This is the body of a small air-jet vacuum pump that rides on top of a suction cup's hollow stem. Zero is the stem's axis at the body's underside. From below comes an M14 x 1 stud, 8.5 mm long, sealed by a flat ring, and above it an 8 mm press-in check valve with a 9 mm rim. The jet runs level at height 30. Behind it are a G1/8 elbow and a nozzle of 7 mm, 18 mm long, with an 8.5 x 9.5 mm head and an O-ring. In front, an M14 x 1 stud 16.5 mm long carries an 8 mm spout, 27 mm long in all, sealed by a 12 x 1.5 O-ring; the gap from nozzle to spout is 3 mm. Release air enters by a G1/8 elbow on one side, below the valve, throttled to 1.5 mm. Air reaches 7 bar. 325 a year.

Nozzle and spout must share one axis, so chamber and nozzle bore are cut in line from the front, in a milled block of 6061. It is 30 mm wide and 45 mm high, which leaves nearly 8 mm of wall on either side of the chamber, and over 1 mm where the release port comes close.

The chamber is drilled 13 mm wide and 32 mm deep, so air passes all round the 8 mm spout. The nozzle's shoulder seats 26 mm behind the stem's axis, which puts its tip 3 mm from the spout. An 18° lead-in spares its O-ring. The tail reaches 42 mm back, just far enough for nozzle head and elbow, and is cut away below height 17 to save weight.

The check valve seats at 19.5, between stem and chamber. The 1.5 mm orifice enters at 17.2, under the valve, so release air reaches the cup even when the valve is shut. The stem's thread is 10.5 mm deep, so the stud never bottoms before the ring seals.

The model, in build123d:

```python
"""Ejector block."""

import math
from build123d import *

DOWN = (Align.CENTER, Align.CENTER, Align.MAX)
M14 = (14, 1, 13)
G18 = (9.728, 0.907, 8.8)  # ISO 228 G1/8
DRILL_POINT = 140
LEAD_IN = 0.4
M14_GLAND = (12, 14.4, 2.5)
BLOCK_W, BLOCK_L, BLOCK_H, BLOCK_TAIL, BLOCK_STEP, BLOCK_R, BLOCK_BEVEL = 30, 44, 45, 42, 17, 5.5, 2
JET_Z, RELEASE_Z = 30, 20.5
BLOCK_HOLES, BLOCK_HOLE_D = [(-14, 8), (14, 8)], 4.5
BLOCK_DIMPLES, BLOCK_DIMPLE = [(3, 19), (31, 27)], 2
VACUUM_TAP, VACUUM_DRILL, CHAMBER_TAP, CHAMBER_DRILL = 10.5, 12.5, 18.5, 32
PORT_TAP, PORT_DRILL, ORIFICE, ORIFICE_Z = 7.5, 9, 1.5, 17.2  # the release pulse enters under the check valve
CHECK_D = 8
CHECK_RIM_D = 9
CHECK_Z = 19.5
NOZZLE_SEAT = 26
NOZZLE_D = 7
SEAL_LEAD_D, SEAL_LEAD_ANGLE = 7.8, 18  # lead-in for the nozzle's O-ring, ISO 3601-2
SEAL_LEAD_L = (SEAL_LEAD_D - NOZZLE_D) / 2 / math.tan(math.radians(SEAL_LEAD_ANGLE))


def outline(points, plane=Plane.XY, radius=0):
    """A closed outline; a third number on a corner is its own radius."""
    with BuildSketch(plane) as sketch:
        with BuildLine():
            Polyline([p[:2] for p in points], close=True)
        make_face()
        for p in points:
            if r := p[2] if len(p) > 2 else radius:
                fillet(sketch.vertices().sort_by_distance((p[0], p[1], 0))[0], r)
    return sketch.sketch


def half_section(points):
    """Radius and height round the half section of a turned piece."""
    return outline(points, Plane.XZ)


def drill_tip(d, point=DRILL_POINT):
    return d / 2 / math.tan(math.radians(point / 2))


def drilling(d, depth, flat=False, thread=None, tapped=0, gland=None, point=DRILL_POINT):
    """A hole down from z = 0, with the drill's point, a thread and an O-ring's counterbore."""
    with BuildPart() as hole:
        revolve(half_section([(0, 0), (d / 2, 0), (d / 2, -depth), (0, -depth - (0 if flat else drill_tip(d, point)))]), Axis.Z)
        if thread:
            Cylinder(thread[0] / 2, tapped, align=DOWN)
        if gland:
            Cylinder(gland[1] / 2, gland[2], align=DOWN)
            Cone(gland[1] / 2, gland[1] / 2 + LEAD_IN, LEAD_IN, align=DOWN)
    return hole.part


def tapping(thread, tapped, depth, flat=False, gland=None):
    return drilling(thread[2], depth, flat, thread, tapped, gland)


def block_outline(plane=Plane.YZ):
    front, b = BLOCK_L / 2, BLOCK_BEVEL
    return outline([(b - front, 0), (front, 0), (front, BLOCK_STEP, BLOCK_R), (BLOCK_TAIL, BLOCK_STEP), (BLOCK_TAIL, BLOCK_H - b), (BLOCK_TAIL - b, BLOCK_H),
                    (b - front, BLOCK_H), (-front, BLOCK_H - b), (-front, b)], plane)


under, front = Plane((0, 0, 0), z_dir=(0, 0, -1)), Plane((0, -BLOCK_L / 2, JET_Z), z_dir=(0, -1, 0))
back, flank = Plane((0, BLOCK_TAIL, JET_Z), z_dir=(0, 1, 0)), Plane((-BLOCK_W / 2, 0, RELEASE_Z), z_dir=(-1, 0, 0))
with BuildPart() as block:
    extrude(block_outline(), BLOCK_W / 2, both=True)
    add(front * tapping(M14, CHAMBER_TAP, CHAMBER_DRILL, gland=M14_GLAND), mode=Mode.SUBTRACT)  # suction chamber
    add(under * tapping(M14, VACUUM_TAP, VACUUM_DRILL), mode=Mode.SUBTRACT)  # takes the rod
    add(under * drilling(CHECK_RIM_D + 0.2, CHECK_Z, flat=True), mode=Mode.SUBTRACT)  # shoulder and seat of the check valve
    add(under * drilling(CHECK_D, JET_Z - 2), mode=Mode.SUBTRACT)
    add(back * tapping(G18, PORT_TAP, BLOCK_TAIL - NOZZLE_SEAT, flat=True), mode=Mode.SUBTRACT)  # supply, and the nozzle's seat
    add(back * drilling(NOZZLE_D, BLOCK_TAIL), mode=Mode.SUBTRACT)
    with Locations(back.offset(NOZZLE_SEAT - BLOCK_TAIL)):
        Cone(NOZZLE_D / 2, SEAL_LEAD_D / 2, SEAL_LEAD_L, align=DOWN, mode=Mode.SUBTRACT)
    add(flank * tapping(G18, PORT_TAP, PORT_DRILL, flat=True), mode=Mode.SUBTRACT)  # release pulse
    add(Pos(0, 0, ORIFICE_Z - RELEASE_Z) * (flank * drilling(ORIFICE, BLOCK_W / 2)), mode=Mode.SUBTRACT)
    for y, z in BLOCK_DIMPLES:
        add(Plane((BLOCK_W / 2, y, z), z_dir=(1, 0, 0)) * drilling(BLOCK_HOLE_D, BLOCK_DIMPLE), mode=Mode.SUBTRACT)
    with Locations(Plane.YZ), Locations(*BLOCK_HOLES):
        Hole(BLOCK_HOLE_D / 2)

result = block.part
```
